- One phase of a three-phase wheel motor with 27 teeth and 30 magnets. It must help to give 22 N m at 17 A and 200 rpm; the drive can supply 19.6 V a phase.
- One turn round a tooth yields about 0.064 V at 200 rpm.
- Teeth, with insulation: 5.5 wide, radius 36.2 to 51.8, core 42 long. Slot mouths are 2.2 wide. Half of each slot belongs to the next tooth.
- This phase has nine teeth: three neighbours, repeated every 120°. Two like circuits are turned by 40° and 80°, and all the links share one end.
- Beyond the core: 7.5 mm free at the plain end, 13 at the link end. There a fixed sensor board covers 94° of the ring from radius 39 to 53, with a tongue in to radius 29, and leaves only 8.5 beneath it; each of the three circuits must clear it.
- The lead is soldered at radius 24.4; the star point lies at radius 30.
- 9,000 a year.

22 N m at 17 A needs 22 × 20.9 / (3 × 17) = 9.0 V a phase, or 141 turns. Sixteen on each of nine teeth make 144.

The wire is enamelled copper, 1.31 mm over its coat, and passes the 2.2 mm slot mouth. Eleven turns fill the tooth's length. Five more nest on top at the outer end, where the slot is widest; a sixth would cross into the neighbour's half. At 17 A the copper carries about 14 A/mm², so that is for bursts only.

The middle coil of each three is wound in reverse, since neighbouring teeth face nearly opposite poles. The whole phase is one unbroken length, with no joint between coils. Its jumpers run at radius 33 and sink 3.3 mm over 90°, so they pass under those of the other two phases. A varnish dip fixes the coils.

The part in CadQuery (millimetres):

```python
"""Phase winding."""

import math
import cadquery as cq

SLOTS = 27
PHASES = 3
SLOT_ANGLE = 360 / SLOTS
SHEET = 0.5
SHEETS = 80
STACK_L = SHEET * SHEETS
TOOTH_W = 5.2
INSULATOR_T = 1
INSULATOR_LAP = 0.15
CORE_Z = STACK_L / 2 + INSULATOR_T
WIRE_D = 1.31
WIRE_PITCH, WIRE_BEND = 1.33, 2.6
LAYER_TURNS, OUTER_TURN = (11, 5), 50.85
CLIMB = 0.35  # room for the turn that climbs to the second layer, and for that layer's end turns to cross the first's
LAYER_Y = [(TOOTH_W + WIRE_D) / 2 + INSULATOR_LAP + layer * WIRE_PITCH * math.sqrt(3) / 2 for layer in range(2)]  # nested in the slots
ENTRY_Z, JUMPER_Z, LINK_Z = CORE_Z + 2.6, CORE_Z + 6.4, CORE_Z + 7.7  # heights at which the wire passes from coil to coil
GROUP_COILS = 3  # neighbouring coils of one phase
TAIL_ANGLE, LEAVE_ANGLE = 0.5 * SLOT_ANGLE, 1.5 * SLOT_ANGLE  # slots by which the wire enters and leaves a group
JUMPER_R, JUMPER_ARC, JUMPER_DROP = 33, 90, 3.3
STAR_R = 30
SPLICE_LAG = 9
SPLICE_L = 2.5
TAIL_TIP, TAIL_KNEE = (23.5, -6.5, 11.5), (29.5, 0, 17.5)  # the start of a phase, where its lead is soldered
UP = cq.Vector(0, 0, 1)


def spun(angle, x, y=0, z=0):
    """The point (x, y, z) turned about the axle."""
    c, s = math.cos(math.radians(angle)), math.sin(math.radians(angle))
    return cq.Vector(x * c - y * s, x * s + y * c, z)


def coil_legs(angle, hand):
    """Where the wire leaves the slots beside one tooth: outward in the first layer, back in the second"""
    legs = []
    for layer, turns in enumerate(LAYER_TURNS):
        along = [OUTER_TURN + CLIMB, *[OUTER_TURN - k * WIRE_PITCH / 2 for k in range(1, 2 * turns)]]
        legs += [(x, LAYER_Y[layer], CORE_Z + layer * CLIMB) for x in (along if layer else reversed(along))]
    return [spun(angle, x, hand * (-1) ** k * y, z) for k, (x, y, z) in enumerate(legs)]


def at_height(leg, z):
    return cq.Vector(leg.x, leg.y, z)


def end_turns(legs):
    """The half circles that join a coil's legs, each as (start, heading, end)."""
    ways = [-(-1) ** k for k in range(len(legs))]
    return [(at_height(a, way * a.z), UP * way, at_height(b, way * a.z)) for a, b, way in zip(legs, legs[1:], ways)]


def corner_bends(*corners):
    """The bends of a wire that is led along corners, each as (start, heading, end)."""
    bends = []
    for before, corner, after in zip(corners, corners[1:], corners[2:]):
        come, go = (corner - before).normalized(), (after - corner).normalized()
        setback = WIRE_BEND * math.tan(come.getAngle(go) / 2)
        bends.append((corner - come * setback, come, corner + go * setback))
    return bends


def winding_path():
    """Start, bends and end of one phase, from its lead to the star point: three groups of three coils, each middle coil reversed"""
    start, tail = spun(TAIL_ANGLE, *TAIL_TIP), spun(TAIL_ANGLE, *TAIL_KNEE)
    route = [start, tail, at_height(tail, ENTRY_Z)]
    bends = []
    for group in range(0, 360, 360 * PHASES * GROUP_COILS // SLOTS):
        first, middle, last = [coil_legs(group + k * SLOT_ANGLE, (-1) ** k) for k in range(GROUP_COILS)]
        for legs, leave_z in ((first + middle, LINK_Z), (last, JUMPER_Z)):
            bends += corner_bends(*route, at_height(legs[0], route[-1].z), at_height(legs[0], 0)) + end_turns(legs)
            route = [at_height(legs[-1], z) for z in (0, leave_z)]
        # The jumper to the next group sinks as it goes round, under those of the other two phases
        route += [spun(group + LEAVE_ANGLE + share * JUMPER_ARC, JUMPER_R, 0, JUMPER_Z - share * JUMPER_DROP)
                  for share in (0, 0.25, 0.5, 0.75, 1)]
    knee, end = [spun(group + LEAVE_ANGLE - SPLICE_LAG, STAR_R, y, JUMPER_Z)
                 for y in (STAR_R * math.tan(math.radians(SPLICE_LAG)), -SPLICE_L)]
    return start, bends + corner_bends(*route[:2], knee, end), end


start, bends, end = winding_path()
edges, reached = [], start
for first, heading, last in bends:
    edges += [cq.Edge.makeLine(reached, first), cq.Edge.makeTangentArc(first, heading, last)]
    reached = last
path = cq.Wire.assembleEdges([*edges, cq.Edge.makeLine(reached, end)])

result = (
    cq.Workplane(cq.Plane(origin=start, normal=bends[0][1]))
    .circle(WIRE_D / 2)
    .sweep(path, transition="transformed", clean=False)
)
```
